- Gives a spherical roller bearing its shoulder on the crankshaft of a sheet metal shear.
- The shaft's body is 60 mm, because keyed hubs slide over it from the end. The bearing seat beyond it measures 55.02 mm.
- Datum: the step between the two. The bearing's inner ring starts 7 mm outboard of it and needs a shoulder of at least 64 mm diameter.
- A felt seal, 3 mm wide and cut to suit, lies 2.8 to 5.8 mm from the step and needs a round face to run on.
- The bearing cover surrounds this place with a bore of 68 mm.
- 30 rpm, in dust and mill scale. It is fitted by hand before the bearing is pressed on.
- 300 a year.

The 60 mm shaft can't offer the 64 mm shoulder that the bearing needs, since a larger collar would stop the hubs. A loose ring, added after them, makes up the difference.

It is 66 mm outside. That is 2 mm more than the bearing asks for and leaves 1 mm all round inside the cover. The same outside face is the felt's track, at only 0.1 m/s. C45 is harder than mild steel, which helps where scale gets into the felt.

The bore is 55.1 mm, 0.08 mm over the seat, so the ring slides on by hand while the bearing behind it is a press fit. Its 7 mm width fills the space between step and bearing.

Hollow bar saves boring out most of the blank, and the ring is turned from it. Edges are chamfered by 0.5 mm so that no burr keeps it from seating flat.

The model, in FreeCAD:

```python
"""Abutment ring."""

import FreeCAD as App
import Part
from FreeCAD import Vector

BEARING_BORE = 55
ABUTMENT_D, ABUTMENT_W = 66, 7  # a ring gives each 22211 its shoulder of 64 at least; the felt runs on it


def break_ends(part, size):
    """Chamfers the round edges at both ends of a turned piece."""
    z0, z1 = part.BoundBox.ZMin, part.BoundBox.ZMax
    rims = [
        e for e in part.Edges
        if isinstance(e.Curve, Part.Circle)
        and min(abs(e.Curve.Center.z - z0), abs(e.Curve.Center.z - z1)) < 1e-4
    ]
    return part.makeChamfer(size, rims)


part = Part.makeCylinder(ABUTMENT_D / 2, ABUTMENT_W)
part = part.cut(Part.makeCylinder((BEARING_BORE + 0.1) / 2, ABUTMENT_W + 2, Vector(0, 0, -1)))
part = break_ends(part, 0.5)

result = part
Part.show(result)
```
